A hydraulic cylinder on an excavator grab pushes against a pin held by two upright supports. This is the support nearer the grab's middle.

Positions are from the centre of the curved deck that it stands on:
- Deck: outer face at 506.7 mm radius, 8 mm thick, with a slot 25.8 mm long and 17.2 mm wide centred at 44.25°.
- Pin axis: 674 mm out, at 43.5°.
- A turned bearing boss with a 45 mm spigot is welded into the support on the pin axis.
- One side lies flat against the head's side plate and may be welded to it.

Load: 24.5 kN, half of the cylinder's peak push, at 58° to 64° from the line between centre and pin. It repeats at every grip. The support must find its own place in the welding jig. Two per grab, 240 a year.

The pin stands 167 mm above the deck and the push is mostly sideways, so the foot decides the shape. At 64°, 22 kN acts across the support and gives 22 × 167 = 3.7 kN m at the deck. A foot from 33.5° to 52° is 163 mm long. In 16 mm plate it sees 52 MPa in bending, plus about 4 MPa of direct pull. That is modest, which suits a welded foot under repeated load.

From the foot the edges run straight to a 45 mm radius round the pin. The 45.4 mm hole lets the spigot drop in and leaves 22 mm of plate round it.

A tab 24 mm long enters the deck's slot by 6 mm, so it sets the position without reaching through the 8 mm deck. The foot's edge is cut to the deck's curve for an even weld gap. Everything lies in one plane, so the piece is laser cut from S355 with no further work.

The model, in FreeCAD:

```python
"""Inner ear. The origin is the grab's jaw hinge; the centre of the curved deck is FIXED_SKIN, at (30, -500), and angles about it run from +X."""

from math import acos, atan2, cos, degrees, radians, sin
import FreeCAD as App
import Part
from FreeCAD import Vector

BASE_PIN = Vector(519, -36, 0)
FIXED_TUBE = Vector(171, -53, 0)
CHEEK_T = 16
SKIN_T = 8
SLIP = 0.4
TUBE_D = 60
FIXED_SKIN, FIXED_SKIN_SPAN = Vector(30, -500, 0), (15.5, 73)
TAB_L = 24
TAB_H = 6
SLOT_ANGLE = sum(FIXED_SKIN_SPAN) / 2
EAR_R, EAR_SPAN = 45, (33.5, 52)
SPIGOT_WALL = 5
RAM_PIN_BORE = 35


def polar(centre, radius, angle):
    return centre + Vector(radius * cos(radians(angle)), radius * sin(radians(angle)), 0)


def bearing(start, end):
    way = end - start
    return degrees(atan2(way.y, way.x))


def apart(a, b):
    return (b - a).Length


FIXED_SKIN_R = apart(FIXED_SKIN, FIXED_TUBE) + TUBE_D / 2
DECK_R = FIXED_SKIN_R + SKIN_T


def cylinder_ear():
    low = polar(FIXED_SKIN, DECK_R, EAR_SPAN[0])
    high = polar(FIXED_SKIN, DECK_R, EAR_SPAN[1])
    deck_middle = polar(FIXED_SKIN, DECK_R, sum(EAR_SPAN) / 2)

    # The straight sides run from the deck's corners tangent to the round about the pin
    before = bearing(BASE_PIN, low) + degrees(acos(EAR_R / apart(BASE_PIN, low)))
    after = bearing(BASE_PIN, high) - degrees(acos(EAR_R / apart(BASE_PIN, high)))
    sweep_angle = (after - before) % 360
    arrive = polar(BASE_PIN, EAR_R, before)
    middle = polar(BASE_PIN, EAR_R, before + sweep_angle / 2)
    leave = polar(BASE_PIN, EAR_R, after)

    outline = Part.Wire([
        Part.Arc(arrive, middle, leave).toShape(),
        Part.LineSegment(leave, high).toShape(),
        Part.Arc(high, deck_middle, low).toShape(),
        Part.LineSegment(low, arrive).toShape(),
    ])
    ear = Part.Face(outline).extrude(Vector(0, 0, CHEEK_T))

    # Tab for the fixed skin's slot
    tab = Part.makeBox(2 * TAB_H, TAB_L, CHEEK_T, Vector(DECK_R - TAB_H, -TAB_L / 2, 0))
    tab.rotate(Vector(0, 0, 0), Vector(0, 0, 1), SLOT_ANGLE)
    tab.translate(FIXED_SKIN)

    hole_d = RAM_PIN_BORE + 2 * SPIGOT_WALL + SLIP
    hole = Part.makeCylinder(hole_d / 2, CHEEK_T + 2, BASE_PIN - Vector(0, 0, 1))
    return ear.fuse(tab).removeSplitter().cut(hole)


result = cylinder_ear()
Part.show(result)
```
